- Takes the turn of a switch's steel shaft to its detent wheel, limits it to 90°, and insulates the shaft from live parts behind.
- Datum: shaft axis, OFF, angles anticlockwise from +x seen from the front, depth behind the housing's front face. ON is clockwise.
- Shaft: 6 mm square, its corner at 45° bevelled 1.5 mm. It slides in from the front, its end between 7.4 and 12.4 deep, and must fit one way only.
- Housing: wall 2.9 thick with a 13.8 mm hole. Two opposite pockets in it, radius 10, span -60 to 60° and 120 to 240°.
- Detent wheel: bore 10.85, from 3.1 to 13.1 deep. Its two dogs, 3.1 to 5 deep, span 124 to 160° and the opposite. They are pushed at once toward OFF, and after 30° toward ON.
- Take-up spring: coils 8.8 inside, behind the wheel. Its inner leg, 1.2 mm wire, crosses the axis 21 deep at 29° and must turn with the spindle.
- Cover: a fixed wall across the axis, 22.4 deep. The spindle ends in front of it.
- Stops take 4.5 N m. 100,000 a year.

An insulating piece with a square socket, lugs and drivers is a natural moulding. PBT-GF30 hardly swells in damp air, so its running fits stay free.

The 13.5 mm journal turns in the housing's hole. Two lugs, 30° wide, run in its 120° pockets, which gives the 90°. At 4.5 N m each lug bears 4.5 / (2 x 0.00825) = 273 N on about 7.3 mm², or 37 MPa.

Behind the wall, two drivers 114° wide stand between the wheel's 36° dogs. They touch them on the OFF side and leave 30° on the other.

A 10.6 mm sleeve carries the wheel, and an 8.2 mm stem passes through the spring's coils. Two pins on its end grip the spring's leg between them.

The socket is 6.35 mm square with the shaft's bevel, and long enough for its deepest position. A narrower bore behind it cores the stem but stops 1.5 mm short of the end, so that the shaft stays closed off from the contacts.

CAD program (CadQuery, mm):

```python
"""Spindle. Its drivers meet the detent wheel at once toward OFF, so that the hand can break a weld, and after LAG toward ON.

Z runs along the shaft toward the hand; the housing's front face lies at Z = -1.6.
"""

import math

import cadquery as cq

DRAFT = 0.6
PLAY = 0.2
SHAFT = 6
SHAFT_BACK = -14
SHAFT_BEVEL = 1.5
LAG = 30
FLANGE_BACK = -4.5
SPINDLE_FRONT, JOURNAL_D, LUG_R, LUG_ANGLE = -1.8, 13.5, 9.6, 30
SLEEVE_D, SLEEVE_BACK, STEM_D, STEM_BACK = 10.6, -15.8, 8.2, -21.8
DRIVER_R, DRIVER_FRONT = 10.3, FLANGE_BACK - PLAY / 2
FRONT_DOG = (124, 160)
DETENT_FRONT = -6.6
COIL_ANGLE = 63
COVER_FRONT = -24


def prism(size, start, end):
    """A round boss or pocket about the shaft that narrows from start to end."""
    return cq.Workplane("XY", origin=(0, 0, start)).circle(size / 2).extrude(end - start, taper=DRAFT)


def polar(radius, angle):
    return radius * math.cos(math.radians(angle)), radius * math.sin(math.radians(angle))


def sectors(radii, angles, start, end):
    """Two opposite sectors of a ring about the shaft."""
    inner, outer = radii
    first, last = angles
    middle = (first + last) / 2
    sector = (
        cq.Workplane("XY", origin=(0, 0, start))
        .moveTo(*polar(inner, first))
        .lineTo(*polar(outer, first))
        .threePointArc(polar(outer, middle), polar(outer, last))
        .lineTo(*polar(inner, last))
        .threePointArc(polar(inner, middle), polar(inner, first))
        .close()
        .extrude(end - start)
    )
    return sector.union(sector.rotate((0, 0, 0), (0, 0, 1), 180))


def keyed_square(size, start, end):
    """The shaft's section: one corner is bevelled, so that knob and spindle fit one way only."""
    h = size / 2
    return (
        cq.Workplane("XY", origin=(0, 0, start))
        .polyline([(-h, -h), (h, -h), (h, h - SHAFT_BEVEL), (h - SHAFT_BEVEL, h), (-h, h)])
        .close()
        .extrude(end - start, taper=DRAFT)
    )


lugs = sectors((STEM_D / 2, LUG_R), (45 - LUG_ANGLE / 2, 45 + LUG_ANGLE / 2), DRIVER_FRONT, SPINDLE_FRONT)  # stop lugs
drivers = sectors((STEM_D / 2, DRIVER_R), (FRONT_DOG[1] + LAG, FRONT_DOG[0] + 180), DETENT_FRONT + PLAY / 2, DRIVER_FRONT)  # drivers

# hold the take-up spring's leg
pins = (
    cq.Workplane("XY", origin=(0, 0, STEM_BACK))
    .polarArray(2.9, COIL_ANGLE, 360, 2)
    .circle(2.05 / 2)
    .extrude(COVER_FRONT + PLAY - STEM_BACK)
)

spindle = (
    prism(JOURNAL_D, DRIVER_FRONT, SPINDLE_FRONT)
    .union(lugs)
    .union(drivers)
    .union(prism(SLEEVE_D, DRIVER_FRONT, SLEEVE_BACK))
    .union(prism(STEM_D, SLEEVE_BACK, STEM_BACK))
    .union(pins)
    .cut(keyed_square(SHAFT + 0.35, SPINDLE_FRONT, SHAFT_BACK - 2 * PLAY))
    .cut(prism(STEM_D - 3.2, SHAFT_BACK, STEM_BACK + 1.5))
)

result = spindle
```
